- Job: one side wall of a round, shallow floor pit that holds a couch turntable. The same piece, turned round, closes the other side.
- Datum: pit centre and the steel deck's top face; +y points to the machine's stand.
- The deck's edge is 1,290 mm in diameter; only beside the opening toward +y does the deck run out square, to the frame tubes' end faces. The wall stands on it and may not project.
- The cover plate's underside lies 86 mm above the deck.
- Cover posts inside the pit reach out to a radius of 635 mm.
- The two walls meet on the −y side. Toward +y they leave an opening: a drive chain passes 324 mm either side of the centre line at y = 540, and frame tubes begin at x = ±355, with their end faces at y = 560. The tubes' tops lie 70 mm above the deck, and from y = 650 a lid lies across them.
- Load: wet floor screed against the outside, about 1.7 kPa.
- Indoors, under the floor. 80 a year.

The wall only has to hold back screed and keep dirt off the chain. I make it from S235 sheet, laser-cut as a plain strip, rolled and then welded to the deck, with paint after welding.

The arc is open toward the stand, so I count only on the weld at its foot. The screed's pressure falls to nothing at the top, and at 3 mm the bending stress at the foot is (0.0017 × 86² / 6) / (3² / 6) = 1.4 MPa, so strength decides nothing. The sheet is easy to roll and to weld, and its inside stays 6 mm clear of the posts.

The outside stands 1 mm inside the deck's edge, at 644 mm radius, and the height is the full 86 mm up to the cover. An arc of 147° along the edge would end at x = 350, between chain and frame tube. But it would end at y = 542 and the tube only begins at y = 560: a gap of about 19 mm would stay open at each side, and wet screed would run through it to the chain. So I roll only 133.4° and leave the strip's last 160 mm flat. They run straight on to the tube's end face, less than 1 mm short of it at x = 357, and are welded to it over the full height of the joint. The 1 mm at the edge keeps the flat part on the deck too.

The tube is also 16 mm lower than the wall, so screed would run over it, as far as the lid. The wall may not project beyond the deck, so I ask the tubes' designer for a flat strip 3 × 36 × 90 mm at each side, welded on edge to the tube's inner face from its end up to the lid, level with the wall's top and joined to the wall's end. The lid's top lies 6 mm under the cover, and screed would run over its front edge as well; I ask its designer for a foam strip 6 mm high along that edge.

One strip for both sides would be about 3.3 m long, more than a common 3 m sheet, so there are two equal pieces, one of them turned over. The narrow seam between them opposite the stand, 2 mm wide, is welded shut, or screed would run in there too.

The part in OpenSCAD (millimetres):

```openscad
// Pit wall, on the deck's top face and about the pit's centre, but drawn from +y round through -x, with its flat end toward +x.
// In place it is turned about z by 46.5 degrees for the -x side; for the +x side it is then turned over about y, onto its other edge.

$fn = 720;

RIM_D = 1290;
TURN_RING_T = 50;
SPIDER_T = 40;
PIT_DECK_Z = -SPIDER_T - TURN_RING_T;
PIT_WALL_T = 3;
PIT_WALL_ARC = 133.4;
PIT_WALL_FLAT = 160; // left unrolled, runs on to the frame tube's end face
PIT_WALL_EDGE = 1; // inside the deck's edge, so that the flat end stays on the deck
PIT_COVER_Z = [-4, 1];

wall_r = RIM_D / 2 - PIT_WALL_EDGE;
steps = ceil($fn * PIT_WALL_ARC / 360);

// points from angle a0 to a1 about the pit's centre
function arc(r, a0, a1) = [
    for (i = [0 : steps])
        let (a = a0 + (a1 - a0) * i / steps)
        [r * cos(a), r * sin(a)]
];

module wall() {
    linear_extrude(height = PIT_COVER_Z[0] - PIT_DECK_Z)
        polygon(concat(
            [[PIT_WALL_FLAT, wall_r]],
            arc(wall_r, 90, 90 + PIT_WALL_ARC),
            arc(wall_r - PIT_WALL_T, 90 + PIT_WALL_ARC, 90),
            [[PIT_WALL_FLAT, wall_r - PIT_WALL_T]]
        ));
}

wall();
```
